A child switches the controller of a toy on and off with a thumb slider in its face. The slider moves a bought slide switch on the board below.

Datum: underside of the case's face, over the middle of the switch's travel; sizes in mm.

- Face: 2.4 thick, with a round-ended slot 18.6 long and 6.0 wide.
- Switch knob: 2×2, its end at 1.7 below the datum, rising from a housing whose top is at 6.2 below. Travel 2, with its own detent.
- Position of the knob across the slot may be a tenth or so off.
- The slot should stay closed from view at both ends of travel.
- Two buttons with round flanges 7.2 across, level with the slider's flange, stand 12.5 to each side of the middle and 6.4 off the slot's centre line. On that line itself 16 is free to each side.
- During assembly the slider lies loose in the upturned face and the board comes down over it blind.

100,000 a year.

The slider lies in the case before the board arrives, so it must stay put by itself and find the knob unaided. I mould it in ABS.

The body is 15.8 x 5.6 mm, which gives 0.2 mm on each side of the slot and 0.4 mm at the ends of travel. Under it a flange 21.2 x 7.2 mm and 1.2 mm thick keeps it from coming out. When the slider is at one end, the flange still reaches 0.3 mm past the far end of the slot, so no gap shows.

A square fork, 2.2 mm inside and 2.2 mm deep, takes the 2 mm knob with play for a misplaced switch. The loose slider can lie 1.4 mm to either side of the middle and the knob stands 1 mm off it, so along the slot they can miss each other by 2.4 mm. A mouth of 3.1 mm would catch only 0.55 mm of that. So the fork opens at 45 degrees, and a rib at each end carries the slope on along the slot to a mouth 7.6 mm long, which catches 2.8 mm. Across the slot the fork's own slopes catch 1 mm. As the board comes down, the knob pushes the slider into line, whichever end the switch stands at. The ribs end 5.7 mm below the face, 0.5 mm clear of the switch's housing, and the fork keeps 1.3 mm of upright wall to drive the knob. The detent stays in the switch.

Three ridges on top, the middle one highest, give the thumb its hold. Pockets from below leave walls of about 1.2 mm toward both ends. The middle stays thicker, with more than 2 mm of ABS round the 1.4 mm core above the fork, so the first shots are to be looked over for sink marks there, and also above the ribs, which run up through the pockets and meet the 1.2 mm top with a thickness of 0.9 mm.

The model, in build123d:

```python
"""Power slider. Origin on its flange's upper face, which in use lies 0.4 below the underside of the case's face."""

import math
from build123d import *

PIN_DRAFT = 0.6
CASE_WALL = 2
FACE_Z = 34.2
CEILING_Z = FACE_Z - CASE_WALL
PLAY = 0.2
FLANGE_PLAY = 0.4  # between the slider's flange and the case's face, so that the knob is not pressed down
KEY_SEAT = CEILING_Z - FLANGE_PLAY
SLIDER_LENGTH = 15.8
SLIDER_WIDTH = 5.6
SLIDER_TRAVEL = 2
SLIDER_FLANGE = 1.2
KNOB = 2
KNOB_TOP = 9.2
TX_TOP = 21.3


def tan(angle):
    return math.tan(math.radians(angle))


def pillar(d, z0, z1, draft=0.0):
    """A round post of diameter d at z0 that narrows by the draft toward z1."""
    at = Plane((0, 0, z0), z_dir=(0, 0, z1 - z0))
    height = abs(z1 - z0)
    return Solid.make_cone(d / 2, d / 2 - height * tan(draft), height, at) if draft else Solid.make_cylinder(d / 2, height, at)


def block(width, length, z0, z1, r=0.0, draft=1.0):
    """A block of width x length at z0, with corners of radius r, that narrows by the draft toward z1."""
    if draft < 0:
        more = abs(z1 - z0) * tan(-draft)
        return block(width + 2 * more, length + 2 * more, z1, z0, r, -draft)
    at = Plane((0, 0, z0), x_dir=(1, 0, 0), z_dir=(0, 0, z1 - z0))
    with BuildPart() as part:
        with BuildSketch(at):
            Rectangle(width, length)
        extrude(amount=abs(z1 - z0), taper=draft)
        if r:
            fillet(part.edges().filter_by(lambda e: abs((e % 0).Z) > 0.9), r)
    return part.part


top, seat = FACE_Z + 0.9 - KEY_SEAT, TX_TOP + KNOB_TOP - KEY_SEAT
end = seat - 4  # of the ribs, 0.5 clear of the switch's housing
with BuildPart() as part:
    with BuildSketch():
        SlotOverall(SLIDER_LENGTH, SLIDER_WIDTH)
    extrude(amount=top, taper=1)
    fillet(part.faces().sort_by(Axis.Z)[-1].edges(), 0.5)
    for x, rise in ((-1.7, 1), (0, 1.5), (1.7, 1)):  # thumb ridges
        with Locations((x, 0)):
            add(block(1.6, SLIDER_WIDTH - 1.3, top - 0.1, top + rise, draft=12))
    with BuildSketch():  # flange
        SlotOverall(SLIDER_LENGTH + 2 * SLIDER_TRAVEL + 1.4, SLIDER_WIDTH + 1.6)
    extrude(amount=-SLIDER_FLANGE)
    with GridLocations(9.6, 1, 2, 1):
        add(block(3.6, SLIDER_WIDTH - 2.4, -SLIDER_FLANGE, top - 1.2, 1.2), mode=Mode.SUBTRACT)
    add(block(KNOB + 2.6, KNOB + 2.6, 0, seat - 2.2, 0.5))  # fork over the switch's knob, with play
    add(block(9, 0.9, top - 1, end, draft=0.5))  # ribs that lengthen its lead-in along the slot; they run up through the pockets
    add(block(KNOB + PLAY, KNOB + PLAY, seat, end, draft=-PIN_DRAFT), mode=Mode.SUBTRACT)
    add(block(KNOB + PLAY + 5.4, KNOB + PLAY + 5.4, end, end + 2.7, draft=45), mode=Mode.SUBTRACT)  # lead-in
    add(pillar(1.4, seat, top - 1.2, 1), mode=Mode.SUBTRACT)

result = part.part
```
